Each of a robot's five joints needs a place where a measuring probe finds its reference angle, which makes 2,000 of these a year. The part sits in an M10 thread, 15 to 20 mm deep, in a boss on one link. Opposite, 21 to 44 mm from the boss's face, the next link has a conical notch 6 mm wide. The probe's Ø4 mm stylus must pass through the part and be guided straight into that notch. The probe itself screws onto an M20 × 1 thread, as does a protective cap 18 mm long when the probe is away. The joints work in dusty halls at up to 55 °C.

Accuracy depends on one bore: whatever the stylus can tilt becomes an error in the angle. So the Ø4 mm bore is reamed over 24 mm, six times its diameter. Above it the bore opens to Ø6 mm, which keeps the reamed length short enough to make well.

Everything else is round about the same axis, so the part is turned from bar. Free-cutting steel suits 2,000 small threaded pieces a year, and zinc protects it.

An M10 stud 12 mm long goes into the boss up to a Ø21 mm shoulder, which squares the part to the face. Above the shoulder the M20 × 1 thread takes probe or cap. The part stands 28 mm out of the boss. Two flats, 17 mm across, let a spanner tighten it without touching the threads.

The model, in build123d:

```python
"""Mastering cartridge."""

import math
from typing import NamedTuple
from build123d import *

PITCH = {3: 0.5, 4: 0.7, 5: 0.8, 6: 1, 8: 1.25, 10: 1.5, 12: 1.75, 16: 2, 20: 2.5, 24: 3}
TAP_DRILL = {3: 2.5, 4: 3.3, 5: 4.2, 6: 5, 8: 6.8, 10: 8.5, 12: 10.2, 16: 14, 20: 17.5, 24: 21}
DRILL_POINT, TWIST_POINT = 140, 118
MIDDLE = [(0, 0)]


class Holes(NamedTuple):
    """A pattern of like holes that go into a face; the plane's z points out of the face."""
    plane: Plane
    points: list
    d: float
    depth: float
    kind: str = "drilled"  # drilled, countersunk, tapped, reamed or honed
    through: bool = False
    sunk: tuple = ()  # counterbore or spot face: diameter, and how far it rises above the plane
    pitch: float = 0

    @property
    def places(self):
        return [self.plane.location * Pos(x, y, 0) for x, y in self.points]

    @property
    def drill_depth(self):
        return self.depth + (0 if self.through else 3 * self.pitch)

    @property
    def point(self):
        return TWIST_POINT if self.kind in ("reamed", "honed") or not (self.through or self.pitch) else DRILL_POINT

    @property
    def drill_d(self):
        return TAP_DRILL[self.d] if self.pitch and self.pitch == PITCH.get(self.d) else self.d - self.pitch


def bores(*patterns):
    """The metal that these patterns of holes take away."""
    out = []
    for h in patterns:
        r, core = h.d / 2, h.drill_d / 2
        mouth = [(0, h.sunk[1]), (h.sunk[0] / 2, h.sunk[1]), (h.sunk[0] / 2, 0), (r, (r - h.sunk[0] / 2) * (h.kind == "countersunk"))] if h.sunk else [(0, 0), (r, 0)]
        run_out = [(core, -h.depth), (core, -h.drill_depth)] if h.drill_depth > h.depth else []
        point = 0 if h.through else core / math.tan(math.radians(h.point / 2))
        hole = spun([*mouth, (r, -h.depth), *run_out, (0, -h.drill_depth - point)])
        out += [place * hole for place in h.places]
    return out


def top(z, x=0, y=0):
    return Plane((x, y, z), (1, 0, 0), (0, 0, 1))


def under(z, x=0, y=0):
    return Plane((x, y, z), (1, 0, 0), (0, 0, -1))


def outline(points):
    """A polygon; a third number rounds that corner."""
    points = [p for p, q in zip(points, points[1:] + points[:1]) if tuple(p[:2]) != tuple(q[:2])]
    with BuildSketch() as sketch:
        with BuildLine():
            Polyline([p[:2] for p in points], close=True)
        make_face()
        for p in points:
            if len(p) > 2 and p[2]:
                fillet(sketch.vertices().sort_by_distance((*p[:2], 0))[0], p[2])
    return sketch.sketch


def spun(profile, plane=Plane.XY):
    """A profile of (radius, height) revolved about the plane's z."""
    with BuildPart() as part:
        with BuildSketch(Plane(plane.origin, plane.x_dir, -plane.y_dir)):
            add(outline(profile))
        revolve(axis=Axis(plane.origin, plane.z_dir))
    return part.part


def pair(x=0, y=0):
    return [(x, y), (-x, -y)]


CARTRIDGE = 10  # thread of the mastering cartridges
RELIEF = 3.15


def stud_end(d, pitch, z0, z1):
    """A male thread from its tip z0 to the shoulder z1, with chamfer and relief."""
    way, r, root = math.copysign(1, z1 - z0), d / 2, d / 2 - 0.75 * pitch
    return [(root, z0), (r, z0 + way * 0.75 * pitch), (r, z1 - way * RELIEF), (root, z1 - way * RELIEF), (root, z1)]


STYLUS = 4  # the reamed bore guides the probe's stylus to the notch on the next link
CARTRIDGE_PROFILE = [(0, -12), *stud_end(CARTRIDGE, 1.5, -12, 0), (10.5, 0), (10.5, 8), (10, 8), (10, 27), (9, 28), (3, 28), (3, 12), (0, 11)]
CARTRIDGE_HOLES = {"stylus": Holes(under(-12), MIDDLE, STYLUS, 24, "reamed", True)}
CARTRIDGE_FLATS = (17, -1, 9)  # across, from, to


def flatted(piece, across, z0, z1):
    """A turned piece with two spanner flats."""
    with BuildPart() as part:
        add(piece)
        with BuildSketch(top(z0)):
            with Locations(*pair(0, across / 2 + 10)):
                Rectangle(100, 20)
        extrude(amount=z1 - z0, mode=Mode.SUBTRACT)
    return part.part


def drilled(profile, holes):
    """A turned piece with its holes."""
    with BuildPart() as part:
        add(spun(profile))
        add(bores(*holes.values()), mode=Mode.SUBTRACT)
    return part.part


result = flatted(drilled(CARTRIDGE_PROFILE, CARTRIDGE_HOLES), *CARTRIDGE_FLATS)
```
